This pulley drives the tilt axis of a robot's wrist by a toothed belt. Measure from the motor's flange face, along the shaft.

- Shaft Ø22, shoulder at 6 mm, tip at 40 mm; key 6 × 6 × 20, 2.8 mm deep in the hub; M6 thread in the end.
- A flat washer Ø84 × 3 under the end screw clamps the pulley, with its inner face at 43 mm.
- Belt HTD 8M, 20 mm wide, from 22 to 42 mm. The driven pulley has 30 teeth and must turn at 0.9 of the motor's speed.
- A plate 8 mm thick lies on the flange face, with a Ø110.5 hole round the shaft.
- 28.7 N·m peak, up to 3,000 rpm, with quick reversals; dry.
- The belt must go on sideways after both pulleys are fitted, and may not wander off.
- The wrist should be light. 300 a year.

A speed ratio of 0.9 against 30 teeth means 27 teeth, with a pitch diameter of 27 × 8 / π = 68.8 mm. The peak belt pull is 28.7 / 0.0344 = 830 N.

Aluminium 6061-T6 keeps the wrist and the reversing inertia light. It is turned, and the grooves are milled. The key presses on the hub with about 75 MPa at peak torque, well below the alloy's yield.

The toothed part is 22 mm wide, from 21 to 43 mm, which leaves the belt 1 mm on each side. Only the motor's side has a flange of its own, Ø84 × 2. The end washer is the other flange, so the belt slides on before the washer is fitted.

A Ø36 hub reaches back through the plate's hole to the shaft's shoulder. The pulley's front stands 3 mm beyond the shaft's tip, so the screw clamps the pulley and not the shaft.

The part in build123d (millimetres):

```python
"""Motor pulley. The motor's flange face lies at z = 168, and the shaft points to +z."""

import math
from functools import cache
from typing import NamedTuple
from build123d import *

X, Y, Z = Vector(1, 0, 0), Vector(0, 1, 0), Vector(0, 0, 1)
PITCH = {3: 0.5, 4: 0.7, 5: 0.8, 6: 1, 8: 1.25, 10: 1.5, 12: 1.75, 16: 2}
TAP_DRILL = {3: 2.5, 4: 3.3, 5: 4.2, 6: 5, 8: 6.8, 10: 8.5, 12: 10.2, 16: 14}
CLEARANCE = {3: 3.4, 4: 4.5, 5: 5.5, 6: 6.6, 8: 9, 10: 11, 12: 13.5, 16: 17.5}
HEAD = {3: 5.5, 4: 7, 5: 8.5, 6: 10, 8: 13, 10: 16, 12: 18, 16: 24}  # ISO 4762
HEX_KEY = {3: 2.5, 4: 3, 5: 4, 6: 5, 8: 6, 10: 8, 12: 10, 16: 14}
COUNTERBORE = {5: 10, 6: 11, 8: 15, 10: 18, 12: 20, 16: 26}
SUNK_HEAD, SUNK_KEY = 2.24, {5: 3, 8: 5}  # ISO 10642; the head in diameters
REBATE = (2.7, 1.5)


def facing(at, up):
    """The plane through a point, with its normal along up."""
    up = Vector(up)
    return Plane(origin=at, x_dir=Y if abs(up.X) > 0.5 else X - up * up.X, z_dir=up)


def evenly(count, first=0):
    return tuple(first + 360 * k / count for k in range(count))


def polar(r, angle):
    return r * math.cos(math.radians(angle)), r * math.sin(math.radians(angle))


def spots(on, points):
    return tuple(on.from_local_coords((u, v, 0)) for u, v in points)


def ring(on, circle, angles):
    return spots(on, [polar(circle / 2, a) for a in angles])


class Holes(NamedTuple):
    """Like holes, drilled from their points along way; thread is the tapped length."""
    points: tuple
    way: Vector
    d: float
    depth: float
    size: int = 0
    thread: float = 0
    reamed: bool = False
    countersink: float = 0


def tapped(points, way, size, thread):
    return Holes(tuple(map(Vector, points)), way, TAP_DRILL[size], thread + 3 * PITCH[size], size, thread)


class Seat(NamedTuple):
    """A machined step: all above the plane, up to height, between the two outlines (diameters or circles)."""
    name: str
    on: Plane
    outer: float | tuple
    height: float
    inner: float | tuple = 0
    fit: str = ""  # "bore" and "spigot" are finished and get a lead-in; "behind" is cut from the other side


def rebate(face, bore):
    """The seat of an O-ring at the mouth of a bore."""
    return Seat("rebate for the O-ring", face.offset(-REBATE[1]), bore + 2 * REBATE[0], REBATE[1])


class Screws(NamedTuple):
    """A set of socket screws: their heads bear at the points, and they clamp grip. All go in with thread locker."""
    size: int
    length: float
    grip: float
    points: tuple
    way: Vector
    sunk: bool = False

    def moved(self, place):
        turn = Location((0, 0, 0), place.orientation)
        return self._replace(points=tuple((place * Pos(p)).position for p in self.points), way=(turn * Pos(self.way)).position)

    def through(self, above=0):
        return Holes(tuple(p - self.way * above for p in self.points), self.way, CLEARANCE[self.size], above + self.grip + 1, countersink=self.sunk * SUNK_HEAD * self.size)

    def tapped(self, beyond=0):
        thread = math.ceil(self.length - self.grip + 1.5 * PITCH[self.size]) + beyond
        return tapped([p + self.way * self.grip for p in self.points], self.way, self.size, thread)

    def counterbores(self, depth):
        return [Seat(f"counterbore for M{self.size}", facing(p, -self.way), COUNTERBORE[self.size], depth) for p in self.points]

    def copies(self, link=Location()):
        return [link * facing(p, -self.way).location * make_screw(self.size, self.length, self.sunk) for p in self.points]


class Motor(NamedTuple):
    """In the motor's own measures, the flange's face is z = 0 and the shaft points to +z."""
    square: float
    across: float  # over the flange's corners
    flange: float
    pilot: float
    circle: float
    screw: int
    screw_length: float
    shaft: float
    shaft_length: float
    collar: float  # the shaft's shoulder stands this far out
    key: tuple  # width, height, length, depth in the shaft, depth in the hub
    end_tap: int
    flat: float  # half the width of a side, between the corner flutes
    ribs: int
    seam: float  # between stator frame and brake housing
    length: float
    cap: tuple  # over the encoder: diameter, length
    plug: tuple  # diameter, height of the elbow, length of the barrel
    sockets: tuple  # for power and encoder: where each stands, its axis, and the way its cable leaves
    rotor: float
    bearing: tuple
    rated: float  # N m
    peak: float
    kg: float

    def screws(self):
        return Screws(self.screw, self.screw_length, self.flange, ring(Plane.XY.offset(-self.flange), self.circle, evenly(4, 45)), Z)

    def pilot_seat(self, place):
        return Seat("motor pilot", facing((place * Pos(0, 0, PILOT_DEPTH)).position, way_of(place, -Z)), self.pilot, PILOT_DEPTH, fit="bore")

    def seal_seat(self, place):
        return rebate(facing(place.position, way_of(place, -Z)), self.pilot)


def way_of(place, way):
    return (place * Pos(way)).position - place.position


PILOT_DEPTH = 5
MEDIUM = Motor(130, 165, 12, 110, 145, 8, 25, 22, 40, 6, (6, 6, 20, 3.5, 2.8), 6, 40, 0, 130, 180, (76, 32), (24, 18, 48),
               (((66, 0, -150), (1, 0, 0), (0, 0, -1)), ((12, 0, -212), (0, 0, -1), (1, 1, 0))), 64, (25, 52, 15), 11.5, 28.7, 11)
BELT_PITCH = 8
PULLEY_TEETH = (27, 30)
PITCH_LINE = 0.69
GROOVES = {27: (3.53, 2.68, 11.3, 0.87), 30: (3.61, 2.63, 7, 1.02)}  # ISO 13050 H8M, by number of teeth: depth, root radius, flank angle and tip radius
PULLEY_Y, PULLEY_FLANGE, TILT_SHOULDER = (189, 211), (84, 2), 186
MOTOR_LEDGE = 168


def tangents(circles):
    """The outward normal's angle along each straight of an outline that runs anticlockwise round circles; a negative radius is a hollow bend."""
    return [math.degrees(math.atan2(v1 - v0, u1 - u0) - math.acos((r0 - r1) / math.hypot(u1 - u0, v1 - v0)))
            for (u0, v0, r0), (u1, v1, r1) in zip(circles, (*circles[1:], circles[0]))]


def bends(circles):
    """Start, middle and end of the outline's arc on each circle."""
    normals, arcs = tangents(circles), []
    for k, (u, v, r) in enumerate(circles):
        sweep = (normals[k] - normals[k - 1]) % 360 - 360 * (r < 0)
        arcs.append([Vector(u, v) + Vector(polar(r, normals[k - 1] + sweep * share)) for share in (0, 0.5, 1)])
    return arcs


def outline(shape):
    """A sketch: a circle of that diameter, or the outline round circles."""
    with BuildSketch() as sketch:
        if isinstance(shape, tuple):
            arcs = bends(shape)
            with BuildLine():
                for before, arc in zip((arcs[-1], *arcs), arcs):
                    Line(before[2], arc[0])
                    ThreePointArc(*arc)
            make_face()
        else:
            Circle(shape / 2)
    return sketch.sketch


def polygon(points):
    """A sketch through points (u, v), rounded where a third number gives a radius."""
    with BuildSketch() as sketch:
        Polygon(*[p[:2] for p in points], align=None)
        for u, v, r in (p for p in points if len(p) > 2):
            fillet(sketch.vertices().sort_by_distance((u, v, 0))[0], r)
    return sketch.sketch


def spin(profile, on=Plane.XY, mode=Mode.ADD):
    """Revolves a half section (r, height) about the plane's normal."""
    revolve(on.location * Plane.XZ.location * polygon(profile), Axis(on.origin, on.z_dir), mode=mode)


def band(inner, outer, low, high):
    """The half section of a ring."""
    return [(inner / 2, low), (outer / 2, low), (outer / 2, high), (inner / 2, high)]


def prism(sketch, on, amount, taper=0, mode=Mode.ADD):
    extrude(on.location * sketch, abs(amount), dir=on.z_dir * math.copysign(1, amount), mode=mode) if not taper else drafted(sketch, on, amount, taper, mode)


def drafted(sketch, on, amount, taper, mode):
    face = (on.location * sketch).face()
    extrude(face if face.normal_at().dot(on.z_dir) * amount > 0 else -face, abs(amount), taper=taper, mode=mode)


def cut_keyway(motor, low, high):
    width, _, _, _, depth = motor.key
    with Locations((0, 0, low)):
        Box(motor.shaft / 2 + depth, width, high - low, align=(Align.MIN, Align.CENTER, Align.MIN), mode=Mode.SUBTRACT)


def pulley_radius(count):
    return count * BELT_PITCH / math.pi / 2 - PITCH_LINE


PULLEYS = {"motor": (PULLEY_TEETH[0], MOTOR_LEDGE + MEDIUM.collar), "reducer": (PULLEY_TEETH[1], TILT_SHOULDER)}  # teeth, and where the hub starts


def pulley_profile(count, start):
    (low, high), (flange, thick), bore, hub = PULLEY_Y, PULLEY_FLANGE, MEDIUM.shaft / 2, 18
    return [(bore, start + 0.5), (bore + 0.5, start), (hub, start), (hub, low - thick), (flange / 2, low - thick), (flange / 2, low), (pulley_radius(count), low), (pulley_radius(count), high), (bore, high)]


def groove(count):
    """The groove on +x, as the circles of its two tips and of its root."""
    depth, root, flank, tip = GROOVES[count]
    centre, reach = pulley_radius(count) - depth + root, pulley_radius(count) - tip
    u, v = polar(reach, flank + math.degrees(math.asin((root + tip - centre * math.sin(math.radians(flank))) / reach)))
    return (u, -v, tip), (centre, 0, -root), (u, v, tip)


def pulley_teeth(count):
    return tuple((*tuple(Vector(u, v).rotate(Axis.Z, angle))[:2], r) for angle in evenly(count) for u, v, r in groove(count))


def pulley(count, start):
    low, high = PULLEY_Y
    with BuildPart() as part:
        spin([(r, z) for r, z in pulley_profile(count, start) if z <= low and r != pulley_radius(count)] + [(MEDIUM.shaft / 2, low)])
        prism(outline(pulley_teeth(count)), Plane.XY.offset(low), high - low)
        spin(band(0, MEDIUM.shaft, low, high), mode=Mode.SUBTRACT)
        cut_keyway(MEDIUM, start, high)
    return part.part


@cache
def make_screw(size, length, sunk):
    """ISO 4762, or ISO 10642 if it is sunk."""
    r, rim, tip = size / 2, (SUNK_HEAD * size if sunk else HEAD[size]) / 2, min(0.6, 0.12 * size)
    head = [(r, r - rim), (rim, 0), (0, 0)] if sunk else [(r, 0), (rim, 0), (rim, 0.9 * size), (rim - 0.09 * size, size), (0, size)]
    with BuildPart() as part:
        spin([(0, -length), (r - tip, -length), (r, tip - length), *head])
        with BuildSketch(Plane.XY.offset(head[-1][1])):
            RegularPolygon((SUNK_KEY if sunk else HEX_KEY)[size] / 2, 6, major_radius=False)
        extrude(amount=-(0.38 if sunk else 0.55) * size, mode=Mode.SUBTRACT)
    return part.part


result = pulley(*PULLEYS['motor'])
```
